The discharge hose of a slurry pump slips over this piece, which stands upright in the pump's cast-iron casing.

Heights are from the casing's top face:
- Socket in the casing: 100 mm bore, 25 mm deep. Three M6 set screws point inward at 12 mm below the face.
- Hose: 102 mm bore, held by a clamp.
- A steel arm passes 78 mm from the axis; hose wall and clamp must fit between.
- Stones up to 38 mm go through, with sand.
- Upward load: 0.3 MPa of water over the socket, 2.4 kN, and 0.4 kN from a pull on the hose.
- Pond water, and a hose that is changed on site.

60 are needed a year.

A press fit alone would have to hold 2.8 kN in wet iron, and I don't trust it for that. The shank is 100.08 mm for a light press and has a groove, 97 mm across and 7 mm wide, where the three set screws bite. Each holds about 0.9 kN. A collar of 112 mm lands on the casing and sets the height.

The tail is 102 mm like the hose, 55 mm long above the collar, with three barbs of 105 mm. The grooves between them are cut square, so the hose's rubber sinks in under the clamp. From the last barb a taper down to 101 mm starts the hose. The arm stays 25 mm clear of the barbs.

The bore is 92 mm straight through, without a step for stones to catch on. It leaves a 5 mm wall at the tail and 2.5 mm behind the screws' groove.

It is turned from thick 304 tube, which doesn't rust fast to the hose.

The part in OpenSCAD (millimetres):

```openscad
// Outlet spigot.

$fn = 192;

TIGHT = 0.08;
OUTLET_SOCKET = 100;
// tail for 4 inch hose (ISO 1307, 102 bore), 25 clear of the arm for its wall and clamp
OUTLET_D = 102;
OUTLET_L = 60;
OUTLET_COLLAR = [112, 5];
BARB_D = 105;
BARB_W = 6;
BARBS = [14, 30, 46];
LOCK_GROOVE = [OUTLET_SOCKET - 3, -15.5, -8.5];  // three set screws keep the outlet spigot in

function point(c) = [c[0] / 2, c[1]];
function toward(a, b, size) = a + size * (b - a) / norm(b - a);

// Round piece from [diameter, z] corners of its half section; a third number chamfers that corner.
module turned(corners) {
    n = len(corners);
    rotate_extrude()
        polygon([
            for (i = [0 : n - 1])
                let (
                    c = corners[i],
                    p = point(c),
                    before = point(corners[(i + n - 1) % n]),
                    after = point(corners[(i + 1) % n])
                )
                each len(c) == 3 ? [toward(p, before, c[2]), toward(p, after, c[2])] : [p]
        ]);
}

barb_corners = [
    for (z = BARBS)
        each [[OUTLET_D, z], [BARB_D, z], [BARB_D, z + BARB_W], [OUTLET_D, z + BARB_W]]
];
// the last barb tapers straight to the end of the tail
barbs = [for (i = [0 : len(barb_corners) - 2]) barb_corners[i]];

fit = OUTLET_SOCKET + TIGHT;
bore = OUTLET_SOCKET - 8;
root = LOCK_GROOVE[0];
low = LOCK_GROOVE[1];
high = LOCK_GROOVE[2];

turned([
    [bore, -24], [fit, -24, 1],
    [fit, low], [root, low], [root, high], [fit, high],
    [fit, 0], [OUTLET_COLLAR[0], 0], OUTLET_COLLAR, [OUTLET_D, OUTLET_COLLAR[1]],
    each barbs,
    [OUTLET_D - 1, OUTLET_L], [bore, OUTLET_L, 1]
]);
```
